When depot staff lift a robot's shell on and off, its edges pass close to the front safety scanner, whose body needs shielding on both flanks. The body is 80 mm wide and deep and 28 mm high below its neck, and is held by two M5 screws 44 mm apart at mid-height, driven from behind through a 3 mm bracket into 9 mm deep threads; the shell's floor lies 11.5 mm above the body. Nothing may come near the scan plane, 43 mm above the screws, or stand in front of the scanner; 200 a year.

The scanner's own two screws can hold the shield if it slips between scanner and bracket. That suggests a U: a back with two 5.5 mm holes, and a leg along each flank.

I use 2 mm aluminium 5052, laser cut, bent twice and powder coated. With the 3 mm bracket it takes 5 mm of an M5 × 12 screw and leaves 7 mm in the thread. The U is 84 mm wide inside, so a bent leg has 2 mm before it touches the scanner. Outside it is 88 mm wide, and its top lies 8.5 mm below the shell's floor.

The legs are 74 mm long and end 6 mm behind the scanner's front. The guard is 34 mm high, 3 mm more than the body above and below, and its top stays 26 mm under the scan plane.

CAD program (CadQuery, mm):

```python
"""Lidar guard. y is up and z points to the scanner's front; the origin lies midway between the two holes, on the back's inner face."""

import cadquery as cq

CRADLE_T = 2
LIDAR_W = 80
LIDAR_HOLES = 44
GUARD_H, GUARD_LEG = 34, 74  # the guard reaches 3 mm up the scanner's neck
LIDAR_SCREWS = [(s * LIDAR_HOLES / 2, 0) for s in (-1, 1)]
CLEAR = {3: 3.4, 4: 4.5, 5: 5.5, 6: 6.6, 8: 9, 10: 11}


def cheeks(across, leg):
    """Section of a U round a lidar's body."""
    half = across / 2 + CRADLE_T
    outside = half + CRADLE_T
    r = CRADLE_T  # r is the inner bend radius
    return (
        cq.Workplane("XZ")
        .moveTo(outside, leg)
        .lineTo(outside, r)
        .tangentArcPoint((half - r, -CRADLE_T), relative=False)
        .lineTo(r - half, -CRADLE_T)
        .tangentArcPoint((-outside, r), relative=False)
        .lineTo(-outside, leg)
        .lineTo(-half, leg)
        .lineTo(-half, r)
        .tangentArcPoint((r - half, 0), relative=False)
        .lineTo(half - r, 0)
        .tangentArcPoint((half, r), relative=False)
        .lineTo(half, leg)
        .close()
    )


result = (
    cheeks(LIDAR_W, GUARD_LEG)
    .extrude(GUARD_H / 2, both=True)
    .copyWorkplane(cq.Workplane("XY"))
    .pushPoints(LIDAR_SCREWS)
    .hole(CLEAR[5])
)
```
